Electricians clip a measuring lead to the protective earth of our charging station tester through a socket in the side wall of its plastic case. Design that socket. It takes a standard 4 mm banana plug, 20 mm deep.

Working from the wall's outside face inward:

- A flat rubber ring, 9.5 × 13 × 1 mm, seals on the outside and should be squeezed to 0.8 mm.
- The wall is 3.5 mm thick, with a drilled hole of 9.3 mm.
- Inside follow an M8 washer 1.6 mm thick with an 8.4 mm hole, a 4 mm nut, the 0.8 mm ring terminal of a 1.5 mm² earth wire, a 2 mm spring washer and a second 4 mm nut.

The socket must not turn while the nuts are tightened. Allow for a push of 100 N along the axis, rain on the outside, and −10 to 40 °C. The quantity is 2,000 a year.

Free-cutting brass, turned from bar and nickel-plated, conducts well, threads cleanly and resists weather.

The plug sets the length. A bore 20 mm deep starts at the top of the 1.5 mm head, and the shank ends 21 mm below the head, which keeps the far end closed so that no water passes through. The washers, nuts and terminal take 12.4 mm inside the wall; the shank offers 16.7 mm.

The neck is 9.4 mm across and knurled, 0.1 mm over its hole, so it bites into the plastic and resists the nuts' torque. It is 4.3 mm long: wall plus 0.8 mm. When the washer meets the neck's end, the ring has its proper squeeze and further tightening cannot crush it.

The 13 mm head covers the ring. A 100 N push spreads over π/4 × (13² − 9.4²) = 63 mm², or 1.6 MPa.

A relief 2 mm long lets the threading tool run out before the neck. It leaves a wall of 1.2 mm around the bore, still 19.6 mm² of brass against 1.5 mm² in the wire.

The model, in OpenSCAD:

```openscad
// Earth socket. For a 4 mm banana plug. The knurled neck is pressed into the wall, and the M8 shank takes a ring terminal.
// z = 0 is the underside of the head, 0.8 mm outside the wall's outside face; z runs outward.

$fn = 96;

WALL = 3.5;
SEAL_GAP = 0.8;

// [diameter, length]
EARTH_HEAD = [13, 1.5];
EARTH_NECK = [9.4, WALL + SEAL_GAP];
EARTH_THREAD = [8, 21];
EARTH_BORE = [4, 20];
RELIEF = 2;

head = EARTH_HEAD[0] / 2;
high = EARTH_HEAD[1];
neck = EARTH_NECK[0] / 2;
seat = EARTH_NECK[1];
thread = EARTH_THREAD[0] / 2;
long = EARTH_THREAD[1];
bore = EARTH_BORE[0] / 2;
deep = EARTH_BORE[1];
root = thread - 0.8;

// A solid of revolution about z from [radius, z] corners.
module turned(profile) {
    rotate_extrude()
        polygon(profile);
}

turned([
    [0, -long],
    [root, -long],
    [thread, 0.8 - long],
    [thread, -seat - RELIEF],
    [root, -seat - RELIEF],
    [root, -seat],
    [neck - 0.3, -seat],
    [neck, 0.3 - seat],
    [neck, 0],
    [head, 0],
    [head, high - 0.5],
    [head - 0.5, high],
    [bore, high],
    [bore, high - deep],
    [0, high - deep - 0.6 * bore]
]);
```
